Under each of a drone's three nylon feet sits an electric contact that lands on a dock's plate and passes up to 8 A at 25 V in damp air. With the ground as z = 0, the foot's sole lies at 1.5 mm and has a recess 20.4 mm across up to z = 2.5, then a 10.4 mm bore up to z = 6 that opens into a hollow with free height to z = 16; an 18 AWG lead comes down to it from above. The contact alone must touch the plate and take 138 N at touchdown. Yearly need: 300.

A round part that must conduct, take solder and turn easily is brass C360 from bar. Nickel plating keeps the face from tarnishing in damp air.

The disc is 20 mm across and 2.5 mm thick, so it fills the recess and stands 1.5 mm below the sole. Its 1 mm edge chamfer lets it slide on the plate without catching and leaves a flat face 18 mm across. At touchdown the disc presses the nylon with 138 N on about 210 mm², or 0.7 MPa, so the adhesive only has to keep it from falling out.

A pin 10 mm across and 6 mm long centres it, with 0.2 mm all round for the adhesive. In the pin's upper end a hole of 2.5 mm, 4 mm deep, takes the stripped lead as a solder cup.

CAD program (CadQuery, mm):

```python
"""Charging contact."""

import cadquery as cq

LEAD_IN = 0.5
CONTACT_D, CONTACT_H, CONTACT_PIN_D, CONTACT_PIN_H, CONTACT_CUP = 20, 2.5, 10, 6, 2.5


def turned(*profile):
    """A half section (radius, z) revolved about z."""
    return cq.Workplane("XZ").polyline(profile).close().revolve(360, (0, 0, 0), (0, 1, 0))


rim, pin, top = CONTACT_D / 2, CONTACT_PIN_D / 2, CONTACT_H + CONTACT_PIN_H
contact = turned(
    (0, 0),
    (rim - 1, 0),
    (rim, 1),
    (rim, CONTACT_H),
    (pin, CONTACT_H),
    (pin, top - LEAD_IN),
    (pin - LEAD_IN, top),
    (CONTACT_CUP / 2, top),
    (CONTACT_CUP / 2, top - 4),
    (0, top - 4.75),
)

result = contact
```
